A driver board lies in an open tray under two aluminium profiles, and urine and sugar water drip down between and beside them. Please design the cover, 20 a year.

Datum is the tray's centre, at its upper edge. Inside, the tray measures 114 x 78 mm with 4 mm corners; outside, 118 x 82 mm. Its walls have notches for the plugs, open at the top, on all four sides. Leads come from above: three bundles down outside the profiles to the long sides, and one over the cover and down to one end. They fall all the way to their plugs, 18 mm below the datum.

The profiles run lengthwise, and their undersides lie 2 mm above the datum. Four M4 screws at X = ±50, Y = ±50 come up through posts 13 mm across beside the tray and pull everything up against the profiles.

There is no load beyond those screws. The tray has its own air vents in the floor, so yours needn't breathe.

Since the plugs' notches are open at the top, a lid the size of the tray would let drops run down the wall and straight in. So it becomes a roof with eaves: 140 x 118 mm, standing out 18 mm past the long walls and 11 mm past the ends. A skirt 4 mm deep runs round the edge and makes the water drip off there. Its inside is 114 mm across, just enough to clear the four posts.

The eaves don't stop what runs down the leads, and as these fall all the way to their plugs, it ends up in there. So I ask the wiring's designer to leave each bundle long enough to hang in a loop outside the tray, 10 mm lower than its plug and so 28 mm below the datum, where drops fall off. Until they hang like that, the stand mustn't be used. The lid leaves room for that, as its skirt ends 14 mm above the plugs.

The plate is 2 mm thick, which fills the gap under the profiles, so the screws clamp it flat. Only their four 4.5 mm holes go through it.

A low rim underneath, 113.6 x 77.6 mm and 2 mm deep, drops into the tray and locates the lid while the screws go in.

I print it in PETG on its top face and solid right through, because hollow infill would let liquid seep in. Everything else then rises from the plate, and no support is needed.

The part in CadQuery (millimetres):

```python
"""Case lid. A shut roof between tray and rails. What runs down from the ball drips off its skirt, clear of the plugs."""

import cadquery as cq

FIT = 0.2  # play a side where printed pieces plug together
EDGE = 0.5
CLEAR = {3: 3.4, 4: 4.5, 5: 5.5}  # ISO 273 clearance holes
RAIL_PITCH = 80
SLOT_PITCH = 20
OUTER_SLOT = (RAIL_PITCH + SLOT_PITCH) / 2
BOARD_L = 112
BOARD_W = 76
BOARD_CORNER = 3
CASE_WALL = 2
CASE_GAP = 1
CASE_SCREW_X = 50
LID_L, LID_W, LID_CORNER, LID_SKIRT, LID_RIM = 140, 118, 6, 4, 2  # its eaves stand out over the plugs
TRAY_L = BOARD_L + 2 * CASE_GAP
TRAY_W = BOARD_W + 2 * CASE_GAP


def rounded_block(length, width, corner, height):
    return cq.Workplane("XY").rect(length, width).extrude(height).edges("|Z").fillet(corner)


rim_l = TRAY_L - 2 * FIT
rim_w = TRAY_W - 2 * FIT
rim_corner = BOARD_CORNER + CASE_GAP

# locates it in the tray
rim = (
    rounded_block(rim_l, rim_w, rim_corner, -LID_RIM)
    .faces("<Z")
    .edges()
    .chamfer(EDGE)
    .cut(rounded_block(rim_l - 2 * CASE_WALL, rim_w - 2 * CASE_WALL, rim_corner - CASE_WALL, -LID_RIM))
)

lid = (
    rounded_block(LID_L, LID_W, LID_CORNER, LID_SKIRT + CASE_WALL)
    .translate((0, 0, -LID_SKIRT))
    .faces("<Z")
    .shell(-CASE_WALL)
    .union(rim)
    .faces(">Z")
    .workplane(origin=(0, 0, CASE_WALL))
    .rarray(2 * CASE_SCREW_X, 2 * OUTER_SLOT, 2, 2)
    .hole(CLEAR[4])
)

result = lid
```
